Inside a drone's tail cone a small shelf must support the front end of a motor controller's metal sled, which slides in from behind. From the rear face of an upright frame, 3 mm thick with a central slot of 24.3 × 3.3 mm, the sled's end lies 103 mm aft; it is 34 mm wide and its underside is level with the shelf's top. The cone's bonded shells are about 78 mm apart at the shelf's underside and 80 mm at its top, a 3 mm servo lead must drop through close to the centre line 60 mm aft, and sled and controller together press with 6 N at most at 3.8 g; the need is 100 a year.

The load is tiny, so the shelf can be a plain plate: 3 mm birch plywood, cut by laser, with no fastener.

It is 115 mm long. The sled therefore rests on the last 12 mm, and still lands on wood if it stops a few millimetres short. The long edges follow the shells with 0.15 mm for adhesive at the underside. They are cut square and the shells lean outward, so the gap opens to about 1 mm at the top, and adhesive fills it. The plate is held along both sides and also braces the thin cone.

At the front a tab 24 mm wide reaches 3 mm into the frame's slot and ends flush with its far face. It sets height and position before the glue goes on, with 0.3 mm of play.

A 12 mm hole on the centre line, 60 mm behind the frame, lets the servo lead turn downward without pressing on a cut edge.

The part in build123d (millimetres):

```python
"""Cone tray.

x runs forward, and the frame's rear face is x = -800. The plate is drawn about its middle plane, z = 0;
the heights in the tables below are the aircraft's.
"""

import math
from bisect import bisect
from functools import cache
from itertools import accumulate
from build123d import *

CUT = Mode.SUBTRACT
HULL_WALL = 1.2
GLUE = 0.15  # bond line
SEAM = 0.09  # from a parting to the rim of each half
STRIP = 0.5
HULL_ROOM = HULL_WALL + GLUE
DRAFT = 1.5
PLY = 3
WEB_TAB = 24
HULL = [  # x, half width, bottom, top
    (-1055, 40, 228, 308), (-980, 42, 222, 308), (-900, 43, 217, 308), (-750, 43, 216, 308), (-600, 46, 212, 320), (-450, 56, 199, 339),
    (-300, 74, 181, 359), (-150, 98, 170, 379), (0, 119, 166, 394), (150, 130, 163, 400), (300, 131, 162, 391), (420, 121, 169, 369),
    (520, 98, 187, 336), (590, 66, 208, 303), (635, 35, 224, 274), (660, 13, 233, 257)]
HULL_FULLNESS = 2.25
FLOOR_Z = 215
TRAY_Z = 265
CONE_TRAY_Z = 248
CONE_TRAY = (-915, -800)
FIN_LEAD_X = -860
LEAD_HOLE = 12


def steps(a, b, count):
    return [a + (b - a) * k / count for k in range(count + 1)]


@cache
def slopes(rows):
    rates = [[(v - u) / (b[0] - a[0]) for u, v in zip(a[1:], b[1:])] for a, b in zip(rows, rows[1:])]
    return [[2 * p * q / (p + q) if p * q > 0 else 0 for p, q in zip(before, after)] for before, after in zip(rates[:1] + rates, rates + rates[-1:])]


def through(rows, x):
    """The row at x, on curves that pass through the rows and never overshoot them."""
    k = min(max(bisect(rows, x, key=lambda row: row[0]) - 1, 0), len(rows) - 2)
    h = rows[k + 1][0] - rows[k][0]
    t, slope = (x - rows[k][0]) / h, slopes(tuple(rows))
    if not 0 <= t <= 1:
        return [a + t * (b - a) for a, b in zip(rows[k][1:], rows[k + 1][1:])]
    return [(1 - t) ** 2 * ((1 + 2 * t) * a + t * h * p) + t * t * ((3 - 2 * t) * b + (t - 1) * h * q) for a, b, p, q in zip(rows[k][1:], rows[k + 1][1:], slope[k], slope[k + 1])]


def evenly(rows, a, b, step):
    """Stations from a to b at even distances along the outline: a loft through uneven sections bulges."""
    fine = steps(a, b, 400)
    sizes = [through(rows, x) for x in fine]
    run = [0, *accumulate(math.hypot(fine[1] - fine[0], max(abs(v - u) for u, v in zip(p, q))) for p, q in zip(sizes, sizes[1:]))]
    table = list(zip(run, fine))
    return [through(table, s)[0] for s in steps(0, run[-1], max(round(run[-1] / step), 3))]


def closed(*edges):
    """A closed wire of curves in order, with straight lines across the gaps between them."""
    gaps = [Edge.make_line(a @ 1, b @ 0) for a, b in zip(edges, edges[1:] + edges[:1]) if (a @ 1 - b @ 0).length > 1e-4]
    return Wire([*edges, *gaps])


def crossing(rising, low, high):
    """Where a function passes zero, from below at low to above at high."""
    for _ in range(22):
        middle = (low + high) / 2
        low, high = (middle, high) if rising(middle) < 0 else (low, middle)
    return low


def curve(points):
    return Edge.make_spline(list(points), parameters=list(range(len(points))))


def tabs(spots, width, height, play=0.0):
    """Rectangles for tabs, or with play for their slots."""
    return [Pos(*p) * Face.make_rect(width + play, height + play) for p in spots]


def spot(place, *point):
    return (place * Pos(*point)).position


def facing(origin, z, x=None):
    return Location(Plane(Vector(origin), x_dir=x, z_dir=z))


class Body:
    """A streamlined body along x: rows of half width, bottom and top; its halves part at y = 0."""

    def __init__(self, rows, fullness, step):
        self.rows, self.n, self.step = rows, fullness, step

    def _skin(self, x, angle):
        half, low, high = through(self.rows, x)
        reach = (abs(math.sin(angle)) ** self.n + abs(math.cos(angle)) ** self.n) ** (-1 / self.n)
        y = half * reach * math.sin(angle)
        return Vector(x, y, (low + high) / 2 - ((high - low) / 2 - math.tan(math.radians(DRAFT)) * y) * reach * math.cos(angle))

    def point(self, x, angle, inset=0.0):
        """On the left flank, at an angle from the keel, so far under the skin."""
        around = self._skin(x, angle + 0.01) - self._skin(x, angle - 0.01)
        inward = Vector(0, -around.Z, around.Y).normalized()
        taper = (self._skin(x + 1, angle) - self._skin(x - 1, angle)).dot(inward) / 2
        p = self._skin(x, angle) + inward * inset * math.hypot(1, taper)
        return Vector(x, p.Y if 0.001 < angle < math.pi - 0.001 else 0, p.Z)

    def seat(self, x, angle):
        """A place on the left flank, z out."""
        along, around = self._skin(x + 1, angle) - self._skin(x - 1, angle), self._skin(x, angle + 0.01) - self._skin(x, angle - 0.01)
        return facing(self._skin(x, angle), around.cross(along), along)

    def beam(self, x, z, inset):
        """Half the width at that height."""
        return self.point(x, crossing(lambda angle: self.point(x, angle, inset).Z - z, 0, math.pi), inset).Y

    def distance(self, point):
        """Of a point from the skin; negative inside."""
        def size(x, y, z):
            half, low, high = through(self.rows, x)
            return (abs(y / half) ** self.n + abs((z - (low + high) / 2) / ((high - low) / 2 - math.tan(math.radians(DRAFT)) * abs(y))) ** self.n) ** (1 / self.n)
        x, y, z = point
        here = size(x, y, z)
        return (here - 1) * 0.01 / math.hypot(size(x + 0.01, y, z) - here, size(x, y + 0.01, z) - here, size(x, y, z + 0.01) - here)

    def flank(self, x, inset=0.0, side=1, down=False, seam=0.0):
        points = [self.point(x, a, inset) for a in steps(0, math.pi, 14)]
        lean = math.tan(math.radians(DRAFT))
        ways = [Vector(0, side, lean) * (points[1] - points[0]).length, Vector(0, -side, lean) * (points[-1] - points[-2]).length]
        points = [Vector(p.X, side * max(p.Y, seam), p.Z) for p in points]
        if down:
            points, ways = points[::-1], [-ways[1], -ways[0]]
        return Edge.make_spline(points, ways, parameters=list(range(15)), scale=False)

    def ring(self, x, inset=0.0):
        return closed(self.flank(x, inset), self.flank(x, inset, -1, True))

    def stations(self, x0, x1):
        return evenly(self.rows, x0, x1, self.step)

    def solid(self, x0, x1, inset=0.0):
        return Solid.make_loft([self.ring(x, inset) for x in self.stations(x0, x1)])

    def half(self, x0, x1):
        return Solid.make_loft([closed(self.flank(x, seam=SEAM)) for x in self.stations(x0, x1)])

    def half_shell(self, x0, x1, wall):
        return Solid.make_loft([closed(self.flank(x, seam=SEAM), self.flank(x, wall, down=True, seam=SEAM)) for x in self.stations(x0, x1)])

    def strip(self, x0, x1, crest, width, inset):
        """What laps the keel's or the crest's seam from inside."""
        def across(x, depth):
            reach = math.atan(width / 2 / through(self.rows, x)[0])
            points = [(a, self.point(x, abs(crest * math.pi - abs(a)), depth)) for a in steps(-reach, reach, 4)]
            return [Vector(x, math.copysign(p.Y, a), p.Z) for a, p in points]
        return Solid.make_loft([closed(curve(across(x, inset)), curve(across(x, inset + STRIP)[::-1])) for x in self.stations(x0, x1)])


hull = Body(HULL, HULL_FULLNESS, 22)


def deck(place, x0, x1, inset=HULL_ROOM):
    """Outline of a flat plate whose middle plane is at place, and which meets the skin on both sides."""
    def half(x):
        return min(hull.beam(p.X, p.Z, inset) for p in (spot(place, x, 0, z) for z in (-PLY / 2, PLY / 2)))
    edge = [(x, half(x)) for x in steps(x0, x1, 12)]
    return Face(closed(curve([Vector(x, -y) for x, y in edge]), curve([Vector(x, y) for x, y in edge[::-1]])))


FLOOR_AT, TRAY_AT, CONE_TRAY_AT = (Pos(0, 0, z - PLY / 2) for z in (FLOOR_Z, TRAY_Z, CONE_TRAY_Z))


@cache
def make_cone_tray():
    with BuildPart() as part:
        with BuildSketch():
            add(deck(CONE_TRAY_AT, *CONE_TRAY))
            add(tabs([(CONE_TRAY[1], 0)], 2 * PLY, WEB_TAB))
            with Locations((FIN_LEAD_X, 0)):
                Circle(LEAD_HOLE / 2, mode=CUT)
        extrude(amount=PLY / 2, both=True)
    return part.part


result = make_cone_tray()
```
